- One of four supports that hold a lidar head above a rover's deck.
- Below: 5 mm deck plate with a 6.6 mm hole on the support's axis, reached from underneath.
- Above: the lidar's 3 mm mounting ear with a 6.6 mm hole on the same axis.
- A cable gland 23 mm high and its bending cables need 50 mm free under the lidar; the lidar should sit no more than 65 mm above the deck.
- The head weighs 2 kg; braking reaches 0.35 g.
- Users like to clamp small accessories beside the lidar.
- Outdoor use. 800 a year.

The load is light, about 5 N of weight on each support, so cost and usefulness decide. A 25 x 25 mm slotted profile in 6063-T6 is stock material, and its four slots take clamps for accessories.

It is sawn to 55 mm, which clears the gland and the cable bend and stays under the height limit. The profile's own 5 mm core hole is the tapping size for M6, so both ends are threaded 12 mm deep. An M6 x 12 screw then grips 7 mm through the deck and 9 mm through the lidar's ear.

The square ends stand flat on plate and ear, so the four posts keep the lidar level.

The part in CadQuery (millimetres):

```python
"""Post."""

import cadquery as cq

TAP_DRILL = {3: 2.5, 4: 3.3, 5: 4.2, 6: 5, 8: 6.8}
SLOT_LIP = 1.8
POST_W, POST_H, POST_TAPPED = 25, 55, 12  # 25 series, slot 6.5


def slotted(width, mouth, room, depth):
    """Outline of a T-slot profile of one square cell."""
    h, c = width / 2, 1
    floor = room / 2 - (depth - SLOT_LIP - 1.5)
    slot = [(mouth / 2, 0), (mouth / 2, SLOT_LIP), (room / 2, SLOT_LIP), (room / 2, SLOT_LIP + 1.5), (floor, depth)]
    slot = [(-u, v) for u, v in slot] + slot[::-1]
    half = [(c - h, -h)] + [(u, v - h) for u, v in slot] + [(h - c, -h), (h, c - h)] + [(h - v, u) for u, v in slot] + [(h, h - c)]
    return half + [(-x, -y) for x, y in half]


POST_SECTION = slotted(POST_W, 6.5, 14.5, 8)

post = (
    cq.Workplane("XY")
    .polyline(POST_SECTION)
    .close()
    .extrude(POST_H)
    .faces(">Z")
    .workplane(origin=(0, 0, POST_H))
    .hole(TAP_DRILL[6])
)
for end in ("<Z", ">Z"):
    post = post.faces(end).workplane(origin=(0, 0, 0)).hole(6, POST_TAPPED)  # M6

result = post
```
